On top of a tracked robot, this cover carries a rear-facing panel socket and hides its leads. Take the deck's surface and the cover's back face as datums. The socket's axis is 10.3 mm up; its M16 thread and body reach 20 mm in, and its nut is 19 mm across flats and 3 mm thick. The leads go down through a bush with an 18.3 mm head, centred 31 mm ahead of the back face. M3 threads wait in the deck 18.5 mm ahead and 13 mm to each side, for 25 mm screws. A track runs 30 mm to one side of the centre line, and a turning drum starts 61 mm ahead. Users screw plugs in by hand, outdoors and in dirt. 200 are needed yearly.

Nobody can hold the socket's nut once the cover is on, so the cover must do it. The inner roof is 20.1 mm up, 0.3 mm above the nut's upper flat, and stops it from turning. With a 2.4 mm roof the cover is 22.5 mm high.

It is 32 mm wide and 50 mm long, clear of track and drum. The top slopes down to 9 mm at the front, where only the leads need room. The back wall is 3 mm thick round a 16.4 mm hole, since it takes the push of plugging in.

Inside, the room narrows from 27.2 to 18.8 mm, leaving solid columns for the two screws. Their heads sit in recesses at 20.4 mm, so 25 mm screws reach 4.6 mm below the deck's surface.

ASA stands sun and weather. The cover is printed standing on its back wall, and the room closes to a 45° point at the front, so it needs no support.

The model, in CadQuery:

```python
"""Wedge cover."""

import cadquery as cq

M3_CLEAR = 3.4
COVER_W, COVER_L, COVER_H, COVER_TOP_L, COVER_NOSE_H = 32, 50, 22.5, 26, 9
COVER_WALL, COVER_BACK = 2.4, 3
COVER_SCREW_X, COVER_SCREW_Y, COVER_SCREW_SEAT = 13, -18.5, 20.4
SOCKET_D = 16
SOCKET_Z = 10.3

slope = (COVER_H - COVER_NOSE_H) / (COVER_L - COVER_TOP_L)
wide, narrow = COVER_W / 2 - COVER_WALL, COVER_SCREW_X - 3.6
roof, knee = COVER_H - COVER_WALL, -COVER_TOP_L + 0.6

# pointed at the front, so that it prints without support
side = [(wide, -COVER_BACK), (wide, -10), (narrow, -10 - wide + narrow), (narrow, COVER_WALL + narrow - COVER_L)]
room = (
    cq.Workplane("XY")
    .polyline([*side, (0, COVER_WALL - COVER_L), *[(-x, y) for x, y in reversed(side)]])
    .close()
    .extrude(COVER_H)
    .intersect(
        cq.Workplane("YZ")
        .polyline([(0, 0), (0, roof), (knee, roof), (-COVER_L, roof - slope * (COVER_L + knee)), (-COVER_L, 0)])
        .close()
        .extrude(COVER_W, both=True)
    )
)

socket = cq.Workplane("XZ").center(0, SOCKET_Z).circle(SOCKET_D / 2 + 0.2).extrude(COVER_BACK)
screws = (
    cq.Workplane("XY")
    .pushPoints([(-COVER_SCREW_X, COVER_SCREW_Y), (COVER_SCREW_X, COVER_SCREW_Y)])
    .circle(M3_CLEAR / 2)
    .extrude(COVER_H)
)
seats = (
    cq.Workplane("XY")
    .workplane(offset=COVER_SCREW_SEAT)
    .pushPoints([(-COVER_SCREW_X - 3, COVER_SCREW_Y), (COVER_SCREW_X + 3, COVER_SCREW_Y)])
    .slot2D(6 + 6.2, 6.2)
    .extrude(COVER_H)
)

cover = (
    cq.Workplane("YZ")
    .polyline([(0, 0), (0, COVER_H), (-COVER_TOP_L, COVER_H), (-COVER_L, COVER_NOSE_H), (-COVER_L, 0)])
    .close()
    .extrude(COVER_W / 2, both=True)
    .faces(">Z")
    .edges("<Y")
    .fillet(6)
    .cut(room)
    .cut(socket)
    .cut(screws)
    .cut(seats)
)

result = cover
```
